We need 800 of these a year, one for each side of a driverless stacker's body, to join base, bulkhead and top plate and to carry the side panel. Measured from the fork heel (y, negative toward the nose) and the floor (z), it meets the bulkhead's face at y -250, between z 50 and 1286. Shelves that meet its inner face bring in about 3 kN from the drive wheel. A formed cover curves inward ahead of y -363 up to z 380, ahead of -345 at z 1134 and ahead of -319 above z 1194. M6 screws enter at y -305, z 275, 665 and 1150, and at (-290, 1270); an M4 screw enters at (-308, 490). A fan or speaker 60 mm square sits at (-281, 1088). Terminals 16 mm across pass at (-278.5, 464) and (-278.5, 516), and a socket at (-287, 372), whose nut lies in the plate's thickness and is 22 mm across corners. One part should serve both sides.

The load is small for a plate 1236 mm tall, so the part is one flat laser-cut profile in 20 mm S355, welded along its edges. The thickness gives the M6 and M4 screws full threads right through, without nuts behind a closed body.

The front edge follows the cover. It stands at y -345 low down, at -330 from z 380 to 1130, and at -303 near the top. That keeps it 15 mm or more behind the point where the cover starts to curve in.

The fan needs a window 68 mm high. Its 60 mm frame ends only 1 mm from the bulkhead, so the window runs out through the rear edge as a notch, and 16 mm of plate remains in front. Three 24 mm holes pass the terminals and the socket with room around them. Both sides get every opening, so left and right plates are the same piece.

CAD program (OpenSCAD, mm):

```openscad
// Side plate.

$fn = 96;

HAND_SLOT = [-287, 355, 16.2, 50];  // y, z, width, height
GRILLE_Y = -281;
GRILLE_Z = 1088;
CHARGE_Y = -256;
CHARGE_Z = 490;
BAR_PITCH = 52;
BAR_SCREW_PITCH = 45;
PILLAR_HOLE = 24;
BASE_Z = 25;
BASE_T = 25;
BASE_TOP = BASE_Z + BASE_T;
WALL_REAR = -230;  // the bulkhead
WALL_T = 20;
WALL_Y = WALL_REAR - WALL_T;
SIDE_FRONT = -330;
LEDGE_Z = 295;
CROWN_Z = 1286;

PILLARS = [for (s = [-1, 1]) [CHARGE_Y - BAR_SCREW_PITCH / 2, CHARGE_Z + s * BAR_PITCH / 2]];
HAND_SOCKET = [HAND_SLOT[0], HAND_SLOT[1] + (HAND_SLOT[3] - HAND_SLOT[2]) / 2];

// y, z of the screws
PANEL_SCREWS = [for (z = [275, 665, 1150]) [-305, z]];
COVER_SCREW = [-290, 1270];
CHARGE_BLOCK_SCREW = [CHARGE_Y - 104 / 2, CHARGE_Z];

module holes(places, d) {
    for (p = places) translate(p) circle(d = d);
}

module rounded_rectangle(width, height, r) {
    offset(r = r) square([width - 2 * r, height - 2 * r], center = true);
}

// drawn in y and z, extruded along x
rotate([90, 0, 90])
linear_extrude(height = WALL_T, center = true)
difference() {
    polygon([
        [WALL_Y, BASE_TOP],
        [WALL_Y, CROWN_Z],
        [-303, CROWN_Z],
        [-303, 1190],
        [SIDE_FRONT, 1130],
        [SIDE_FRONT, 380],
        [-345, LEDGE_Z],
        [-345, BASE_TOP]
    ]);

    // grille opening, open to the rear edge
    translate([GRILLE_Y + 8, GRILLE_Z]) rounded_rectangle(82, 68, 4);

    holes(concat(PILLARS, [HAND_SOCKET]), PILLAR_HOLE);

    // threads, all right through the plate
    holes(concat(PANEL_SCREWS, [COVER_SCREW]), 6);
    holes([CHARGE_BLOCK_SCREW], 4);
}
```
